- Shapes the infrared beams by which a cleaning robot finds the middle of its dock.
- Datum: front face of an upright circuit board, on the central emitter's axis; forward is positive.
- Central emitter: light source up to 8 mm ahead of the board, taken as a point. Its beam should be no more than 10° wide sideways, but may be taller.
- Two wide emitters, 8.3 mm to the left and right, equally high. Each should light its own side, and no more than 15° of the other.
- Board 1.6 mm thick, with 2.5 mm holes 9 mm above and below the axis.
- Dark window 28 mm ahead of the board.
- No load but handling; indoors. 100,000 a year.

One box can do both jobs: a slit at its end narrows the middle beam, and its flanks shade the outer two.

The box is 25 mm long, which leaves 3 mm to the window. With the source 8 mm out, 17 mm remain to the slit. At 2 mm wide it passes 2 × atan(1/17) = 6.7°; at 6 mm high it leaves room for differences in height.

The draft narrows the box to 9.2 mm at its tip. From a wide emitter, light slips past that corner at atan(3.7/17) = 12°, inside the limit.

Black ABS blocks the light with 1.5 mm walls, and a straight-pull mould forms the cavity from the board side. A flange 24 mm high sits flat on the board. Two 2.4 mm pegs place it and stand 1 mm out at the back, where glue can hold them.

CAD program (CadQuery, mm):

```python
"""Dock baffle."""

import cadquery as cq

DRAFT = 1.0
LEAD_IN = 0.3
BAFFLE_PEGS = [(0, 9), (0, -9)]


def rect(width, height, r):
    return cq.Sketch().rect(width, height).vertices().fillet(r)


plate = cq.Workplane("XY").placeSketch(rect(10.4, 24, 1.5)).extrude(1.6, taper=DRAFT)
tower = (
    cq.Workplane("XY", origin=(0, 0, 1.6))
    .placeSketch(rect(10, 11, 1.5))
    .extrude(25 - 1.6, taper=DRAFT)
)
cavity = cq.Workplane("XY").placeSketch(rect(7, 8, 0.5)).extrude(23.5, taper=DRAFT)

# slit of the narrow beam
slit = (
    cq.Workplane(cq.Plane(origin=(0, 0, 25), xDir=(1, 0, 0), normal=(0, 0, -1)))
    .rect(2, 6)
    .extrude(25 - 23.5, taper=DRAFT)
)

pegs = (
    cq.Workplane("XY")
    .pushPoints(BAFFLE_PEGS)
    .circle(2.4 / 2)
    .extrude(-2.6)
    .faces("<Z")
    .chamfer(LEAD_IN)
)

result = plate.union(tower).cut(cavity).cut(slit).union(pegs)
```
